- Cabin-side cover of a submersible's propulsion motor housing. If the shaft seals fail, it alone keeps out the sea at 3.67 MPa.
- Datum: the housing flange's face. Flange 270 mm outside, bore 203.6 mm, with a recess 216 mm wide and 4.2 mm deep for a 203 x 5.3 mm O-ring.
- Sixteen M8 threads in the flange, on a 245 mm circle.
- The motor's front face, 104 mm across, lies 8 mm inside the datum, with four M8 threads on a 76 mm circle. The lid holds it against 45 N m.
- Three sealed cable fittings, G1/2 thread, 26 mm hexagon. The motor's terminals lie on a 156 mm circle, on a shoulder 35 mm behind its front face, midway between the fittings.
- One person lifts it onto the motor on the bench. Lid, motor and its cooling rings then go in as one, about 44 kg, through a 372 mm gap.
- Dry, salty air. One a year.

The flooded case sets everything. Over the 216 mm recess the sea pushes with 134 kN, or 8.4 kN on each of the 16 screws. That is about 230 MPa in an M8 thread, which a stainless screw of class 70 carries.

The lid is 19 mm thick with an 8 mm spigot, so 27 mm over most of its span. With the screws as its support, bending at the middle is about 1.04 x 134,500 x 6 / (4π x 27²) = 92 MPa. The holes there may double that, still under the 276 MPa yield of 6061-T6. Aluminium keeps it under 4 kg, easy for one person to lift.

The spigot has three uses. It centres the lid in the bore, holds the O-ring in its recess, and reaches the motor's face. Four holes take the motor's screws, which need bonded seals under their heads. The three G1/2 threads sit on the terminals' 156 mm circle, clear of the motor's front face. They stand midway between the terminals, so that each lead has 78 mm sideways to bend in. The round form is turned in two set-ups, then drilled and tapped.

CAD program (OpenSCAD, mm):

```openscad
// Housing lid.

$fn = 96;

CLEAR_8 = 9;  // ISO 273 medium
G12 = 20.955;
HOUSING_FLANGE_D = 270;
HOUSING_PCD = 245;
HONED_D = 203.6;
LID_T = 19;
LID_SPIGOT = 8;
LID_GLAND_R = 78;
MOTOR_PCD = 76;
LEAD_IN = 1;
eps = 0.01;

function polar(r, angle) = [r * cos(angle), r * sin(angle)];

function circle_of(pcd, count, start = 0.5) =
    [for (k = [0 : count - 1]) polar(pcd / 2, 360 * (k + start) / count)];

module pierce(places, d, z0, z1) {
    for (p = places)
        translate([p[0], p[1], z0 - eps])
            cylinder(d = d, h = z1 - z0 + 2 * eps);
}

module blank() {
    flange_r = HOUSING_FLANGE_D / 2;
    spigot_r = (HONED_D - 0.2) / 2;
    rotate_extrude($fn = 360)
        polygon([
            [0, -LID_T],
            [flange_r - LEAD_IN, -LID_T],
            [flange_r, -LID_T + LEAD_IN],
            [flange_r, 0],
            [spigot_r, 0],
            [spigot_r, LID_SPIGOT - LEAD_IN],
            [spigot_r - LEAD_IN, LID_SPIGOT],
            [0, LID_SPIGOT]
        ]);
}

HOUSING_HOLES = circle_of(HOUSING_PCD, 16);
MOTOR_HOLES = circle_of(MOTOR_PCD, 4);
LID_GLANDS = circle_of(2 * LID_GLAND_R, 3, 0.75);  // thermostat and leak probe at the top, then the motor's two leads

difference() {
    blank();
    pierce(concat(HOUSING_HOLES, MOTOR_HOLES), CLEAR_8, -LID_T, LID_SPIGOT);
    pierce(LID_GLANDS, G12, -LID_T, LID_SPIGOT);  // G1/2
}
```
